A clear vacuum-formed PETG hood, 3 mm thick, covers a robot's moving deck. It needs a foot at the back by which it is held down and lifted off by hand.

From the deck's middle line (x) and top (z), with y to the rear:

- The hood's rear wall stands almost upright on the deck. Its outside is an arc of about 303 mm radius, rearmost at y = 143 on the middle line. The foot is bonded to it with solvent cement.
- The deck ends at y = 159.
- M4 threads 6.5 mm deep in the deck at (±62, 147), for thumb screws with 16 mm of thread.
- Two 4 mm dowels at (±45, 151) stand 11 mm out of the deck. They must guide the hood down and hold it while the screws are out.
- Hoods needed: 20 a year.

Solvent cement bonds best with the same plastic on both sides, so the foot is PETG too, printed solid because it is clamped.

Its front follows the hood's wall with a 0.05 mm gap for the cement. The block is 156 mm long, which takes in both screws and dowels with 16 mm beyond each screw and gives the joint a long glue face. The back stops at y = 158, 1 mm inside the deck's edge.

The height is 11 mm. The dowels then end flush with the top, and a 16 mm thumb screw reaches 5 mm into its thread without bottoming.

Dowel holes are 4.3 mm, with a 0.8 mm chamfer underneath so that they find the pins when the hood is lowered by hand. Screw holes are 4.5 mm, since the dowels do the locating.

CAD program (CadQuery, mm):

```python
"""Hood foot. Glued on the hood's back, where a hand reaches its two thumb screws."""

import math
import cadquery as cq

CLEAR = {2: 2.4, 2.5: 2.9, 3: 3.4, 4: 4.5}  # ISO 273
RIGHT = (1, 0, 0)
BOX_Y = (11, 159)
CLAMP_Y = 120
HOOD_HALF = 95
HOOD_DRAFT = 1.5
HOOD_LEAN = 15
HOOD_CREASE_R = 15
HOOD_HUB = -40
HOOD_ROWS = [(-15, 185, 13), (0, 183, 15), (15, 191, 19), (30, 208, 25), (45, 229, 31), (60, 251, 36), (75, 275, 41), (90, 284, 41), (105, 285, 37), (118, 270, 19), (130, 236, 4), (141, 221, 3), (153, 216, 3), (165, 222, 3)]
HOOD_SCREWS = [(-62, 147), (62, 147)]
HOOD_FOOT_T = 11
HOOD_FOOT_HALF = 78
GLUE = 0.05
HOOD_DOWELS = [(-45, 151), (45, 151)]  # they keep the hood from tipping while its screws are out


def sin(degrees):
    return math.sin(math.radians(degrees))


def cos(degrees):
    return math.cos(math.radians(degrees))


def rounded(xs, ys, height, radius):
    """A block with round corners, standing on z = 0."""
    return (
        cq.Workplane("XY")
        .center(sum(xs) / 2, sum(ys) / 2)
        .rect(xs[1] - xs[0], ys[1] - ys[0])
        .extrude(height)
        .edges("|Z")
        .fillet(radius)
    )


def hood_half(y, z):
    """Half the hood's width: its side walls lean in toward the crown."""
    return HOOD_HALF - math.tan(math.radians(HOOD_DRAFT)) * (y * sin(HOOD_LEAN) + z * cos(HOOD_LEAN))


def hood_body(inset):
    """The helmet as a solid, lofted through sections that fan out from the hub; the last rows are skirt, which is trimmed off."""
    sections = []
    for angle, crown, rise in HOOD_ROWS:
        crease = crown - rise - inset * (HOOD_HALF - rise) / (HOOD_HALF + rise)
        (x0, r0), (x1, r1) = ((hood_half(HOOD_HUB + r * cos(angle), r * sin(angle)) - inset, r) for r in (8 - inset, crease))
        profile = (
            cq.Workplane("XY")
            .moveTo(-x1, r1)
            .lineTo(-x0, r0)
            .lineTo(x0, r0)
            .lineTo(x1, r1)
            .threePointArc((0, crown - inset), (-x1, r1))
            .close()
        )
        section = profile.val().fillet2D(HOOD_CREASE_R - inset, profile.vertices(">Y").vals())
        plane = cq.Plane((0, HOOD_HUB, 0), RIGHT, (0, -sin(angle), cos(angle)))
        sections.append(section.moved(plane.location))
    return cq.Workplane(obj=cq.Solid.makeLoft(sections))


foot = (
    rounded((-HOOD_FOOT_HALF, HOOD_FOOT_HALF), (CLAMP_Y, BOX_Y[1] - 1), HOOD_FOOT_T, 4)
    .cut(hood_body(-GLUE))
    .faces(">Z")
    .workplane(origin=(0, 0, 0))
    .pushPoints(HOOD_SCREWS)
    .hole(CLEAR[4])
    .pushPoints(HOOD_DOWELS)
    .hole(4.3)
)

# the dowel bores are the smallest circles on the underside
result = (
    foot.faces("<Z")
    .edges("%CIRCLE")
    .edges(cq.selectors.RadiusNthSelector(0))
    .chamfer(0.8)
)
```
